This is the right-hand upright of a pallet stacker's fixed mast; 300 are needed a year, for indoor use. Heights count from the leg that it stands on, depths forward from the bulkhead behind it, and widths from the truck's middle. Two carriage rollers, 80 in diameter, run in it between 193.5 and 221.5 mm from the middle, with axes 52 to 53 deep. The lower travels from 42 to 1042 high, the upper from 392 to 1392. Small side rollers reach out to 222.5. At the hydraulic relief the lower roller presses backward and the upper forward, each with 12.1 kN. A cross beam joins the outer face by two M10 screws, 1409 high and 40 apart about a depth of 52.5; its top is at 1432. The post must stay between 189 and 236.5 mm from the middle, and within 110 of depth.

The rollers need two facing tracks and a side track, which a channel open towards the middle gives in one piece. At this volume I saw it from rolled S355 and drill it.

It is 105 deep with 12 mm walls, so 81 is left for the 80 mm roller. The 42 mm flanges leave 30 inside the web and carry the roller's full 28 mm width. With its outer face at 235, the web's inner face lies 0.5 from the side rollers.

Contact sets the grade: 0.418 √(12 100 x 210 000 / (28 x 40)) = 630 MPa, where S355 first yields at about 635. There is almost nothing in hand. Bending of the post as a whole is mild: 12.1 kN x 350 mm over 51.9 cm³ is 82 MPa. The flange works harder. The roller's middle lies 15.5 from the web, so its load, spread at 45 degrees, reaches the root over 31 mm: 12 100 x 15.5 x 6 / (31 x 12²) = 252 MPa. With the post's 82 across it, that makes 301 at most, under the 355 of S355.

The length of 1432 ends level with the beam, 40 above the highest roller axis. Two M10 holes go through the web.

The model, in build123d:

```python
"""Right post. x runs forward from a depth of 52.5, y from the outer face towards the truck's middle, and z up from the leg."""

from build123d import *

BODY_Y = 297
PLATE_T = 8
LEG_Z = (28, 78)
MAST_Y = BODY_Y + PLATE_T
MAST_TOP = 1510
POST_DEPTH = 105
POST_FLANGE = 42
POST_T = 12
POST_Y = MAST_Y + POST_DEPTH / 2
BEAM_SCREW_Z = 1487
BEAM_SCREW_PITCH = 40
SWITCH_Y = 382
SWITCH_Z = (125, 1425)
SWITCH_PITCH = 18
BACK = Rot(90, 0, 0)
CUT = Mode.SUBTRACT


def both(v):
    return -v, v


def middle(span):
    return sum(span) / 2


def length(span):
    return abs(span[1] - span[0])


def area(xs, ys, r=0, mode=Mode.ADD):
    with Locations((middle(xs), middle(ys))):
        RectangleRounded(length(xs), length(ys), r, mode=mode) if r else Rectangle(length(xs), length(ys), mode=mode)


def disc(d, zs, mode=Mode.ADD, at=(Pos(),)):
    with Locations(*[(Pos(*p) if isinstance(p, tuple) else p) * Pos(Z=middle(zs)) for p in at]):
        Cylinder(d / 2, length(zs), mode=mode)


def holes(places, d, depth):
    """Holes that go in against the z axis of each place."""
    disc(d, (-depth, 0), CUT, places)


side = 1

with BuildPart() as p:
    with BuildSketch():
        area(both(POST_DEPTH / 2), (0, POST_FLANGE))
        area(both(POST_DEPTH / 2 - POST_T), (POST_T, POST_FLANGE), mode=CUT)
    extrude(amount=MAST_TOP - LEG_Z[1])
    holes([Pos(x, 0, BEAM_SCREW_Z - LEG_Z[1]) * BACK for x in both(BEAM_SCREW_PITCH / 2)], 10, POST_T)
    if side < 0:
        holes([Pos(POST_Y - SWITCH_Y, 0, z + step - LEG_Z[1]) * BACK for z in SWITCH_Z for step in both(SWITCH_PITCH / 2)], 4, POST_T)

result = p.part
```
